This is the moving wall of a pump chamber, and it must both flex and seal. At its centre a 6 mm spigot passes through, and a 14 mm retainer clamps it onto a disc with a 1.5 mm gap. At the edge it is clamped in another 1.5 mm gap inside a 36.6 mm seat, with a groove 0.8 mm deep from 16.1 mm radius outward. The centre moves ±2.2 mm and rocks by 4.5°, 75 times a second, for at least 500 hours. The chamber swings between −70 kPa and 1 bar gauge with moist air at 5 to 40 °C. There is no relief valve, so a blocked outlet takes it to about 2 bar. Below the free part a crowned disc gives support out to 12.5 mm radius. The yearly run is 3,000, plus spares.

500 hours at 75 Hz is 135 million strokes, so the rubber should bend and not stretch. The free part runs from 7 to 15 mm radius. Flat, it would have to grow from 8 to 8.30 mm at each end of the stroke. I mould it as an arch rising 1.2 mm, which has 8.47 mm of length to give. It rises toward the chamber, the way vacuum pulls it, and under pressure it rests on the disc. The arch is 1 mm thick, for easy bending. Its underside runs out into the 2 mm middle and rim over 0.8 mm. The middle and the flat of the rim are squeezed from 2 to 1.5 mm, or 25%, and the rim at its bead from 3 to 2.3 mm, or 23%, which seals without a separate gasket. A 1 mm bead drops into the groove and keeps the edge from being drawn in. EPDM stands moist air, and compression moulding forms the whole shape at once, with the flash kept off the sealing faces.

The model, in FreeCAD:

```python
"""Diaphragm."""

import FreeCAD as App
import Part
from FreeCAD import Vector

EYE_R = 3.6
FOLD_R = 7
CHAMBER_R = 15
BEAD_R = 16.2
RIM_R = 17.7
DIAPHRAGM_T = 2
BEAD_H = 1
FOLD = 1.2
FOLD_T = 1
FOLD_ROOT = 0.8  # the fold's underside runs out into the thick middle and rim

middle, crest = (FOLD_R + CHAMBER_R) / 2, DIAPHRAGM_T + FOLD
inner, outer = Vector(FOLD_R - FOLD_ROOT, 0, 0), Vector(CHAMBER_R + FOLD_ROOT, 0, 0)
fold_start, fold_end = Vector(FOLD_R, 0, DIAPHRAGM_T), Vector(CHAMBER_R, 0, DIAPHRAGM_T)

eye = Part.makePolygon([fold_start, Vector(EYE_R, 0, DIAPHRAGM_T), Vector(EYE_R, 0, 0), inner])
underside = Part.Arc(inner, Vector(middle, 0, crest - FOLD_T), outer).toShape()
rim = Part.makePolygon([
    outer,
    Vector(BEAD_R, 0, 0),
    Vector(BEAD_R, 0, -BEAD_H),
    Vector(RIM_R, 0, -BEAD_H),
    Vector(RIM_R, 0, DIAPHRAGM_T),
    fold_end,
])
top = Part.Arc(fold_end, Vector(middle, 0, crest), fold_start).toShape()

profile = Part.Face(Part.Wire(eye.Edges + [underside] + rim.Edges + [top]))
result = profile.revolve(Vector(0, 0, 0), Vector(0, 0, 1), 360)
Part.show(result)
```
